A linkage has three alike joints, each with one pin, so three are needed. Heights count from the face of the bar that carries bearings and brake.

- Bearings, 10 x 22 x 6: at -5.5 to 0.5 and 11 to 17, with a spacer between. A flanged M5 x 10 screw from below clamps the inner rings against the pin.
- Brake field: stands still, 14 mm bore, up to 32.
- Armature: 12 mm bore, turns with the pin; its hub ends at 40.5. An M3 set screw at 38 holds it. A loose shim, 18 mm outside and about 0.5 thick, sets the air gap from above.
- Second bar: aluminium, from 42 to 52, with a 10 mm H7 bore; the pin stays in it.

The brake gives 2 N m. Someone leaning on the machine bends the pin with 19 N m. No oil, indoor air.

Bending comes first: 32 x 19,000 / (π x 10³) = 194 MPa in the 10 mm journal, with a sharp shoulder beside it. Soft stainless would be close to yield, so I turn the pin from 42CrMo4 bar, sold tempered, and black it against rust. Roots of 0.2 mm radius ease the shoulder and the head.

From below, the pin has a 10 mm journal to 17, then 11.98 mm to 41, which slides into the armature and clears the field by 1 mm. Next is a 16 mm collar, 1 mm thick. It backs the shim on one side and stops against the bar on the other. The head is 10.04 mm by 10, a press fit that ends flush.

The journal stops 0.5 mm short of the lower bearing's face, so the end screw clamps the ring and not the pin. Its M5 thread is 11 deep for 9.5 of screw. A flat 4 mm wide at 38 stops the armature from turning and keeps the set screw's burr out of the fit.

CAD program (CadQuery, mm):

```python
"""Joint pin."""

import cadquery as cq

BAR_T = 10
LEVEL = 52  # from one bar to the next above it
SLIP = 0.02  # taken off a shaft or spigot that slides in
PRESS = 0.04  # added to a pin that is pressed in
SMALL_LEAD = 0.3
ROOT_R = 0.2  # in the corners of a joint's pin
PITCH = {3: 0.5, 4: 0.7, 5: 0.8, 6: 1}
JOINT_BEARING = (10, 22, 6)  # 6900
PIN_HEAD = 10
HOUSING_T = 15
HOUSING_SPIGOT_L = 7
HOUSING_LIP_T = 1.5
BEARING_PROUD = 2
BRAKE_BORE = 12
ARMATURE_HUB = (20, 5)
SHIM_T = 0.5
PIN_COLLAR, PIN_COLLAR_T, PIN_FLAT, PIN_FLAT_W, PIN_THREAD, PIN_SHORT = 16, 1, 5.5, 4, 11, 0.5
JOINT_LOW = HOUSING_LIP_T - HOUSING_SPIGOT_L  # where the first bearing lies
JOINT_HIGH = HOUSING_T + BEARING_PROUD - JOINT_BEARING[2]  # the second stands proud and centres the brake
PIN_SHOULDER, PIN_COLLAR_Z = JOINT_HIGH + JOINT_BEARING[2], LEVEL - BAR_T - PIN_COLLAR_T
ARMATURE_SCREW_Z = PIN_COLLAR_Z - SHIM_T - ARMATURE_HUB[1] / 2


def tapped(body, size, depth):
    """A blind thread up from the underside, at its major diameter; it is drilled two pitches deeper."""
    z = body.faces("<Z").val().Center().z
    body = body.faces("<Z").workplane(origin=(0, 0, z)).hole(size, depth)
    body = rims(body, (size, z)).chamfer(SMALL_LEAD)
    return body.faces("<Z").workplane(origin=(0, 0, z)).hole(size - PITCH[size], depth + 2 * PITCH[size])


def rims(body, *wanted):
    """The round edges about the z axis, each given as (diameter, z)."""
    rounds = body.edges("%CIRCLE").vals()
    return body.newObject(
        [e for e in rounds for d, z in wanted if abs(2 * e.radius() - d) < 1e-3 and (e.Center() - cq.Vector(0, 0, z)).Length < 1e-3]
    )


pin = (
    cq.Workplane("XY", origin=(0, 0, JOINT_LOW + PIN_SHORT))
    .circle(JOINT_BEARING[0] / 2)
    .extrude(PIN_SHOULDER - JOINT_LOW - PIN_SHORT)
    .faces(">Z")
    .workplane()
    .circle((BRAKE_BORE - SLIP) / 2)
    .extrude(PIN_COLLAR_Z - PIN_SHOULDER)
    .faces(">Z")
    .workplane()
    .circle(PIN_COLLAR / 2)
    .extrude(PIN_COLLAR_T)
    .faces(">Z")
    .workplane()
    .circle((PIN_HEAD + PRESS) / 2)
    .extrude(BAR_T)
)
pin = pin.faces("<Z or >Z").edges().chamfer(SMALL_LEAD)
pin = rims(pin, (JOINT_BEARING[0], PIN_SHOULDER), (PIN_HEAD + PRESS, LEVEL - BAR_T)).fillet(ROOT_R)
pin = tapped(pin, 5, PIN_THREAD)

# flat for the armature's set screw
flat = cq.Workplane("XY", origin=(0, PIN_FLAT, ARMATURE_SCREW_Z)).box(
    BRAKE_BORE, BRAKE_BORE, PIN_FLAT_W, centered=(True, False, True)
)

result = pin.cut(flat)
```
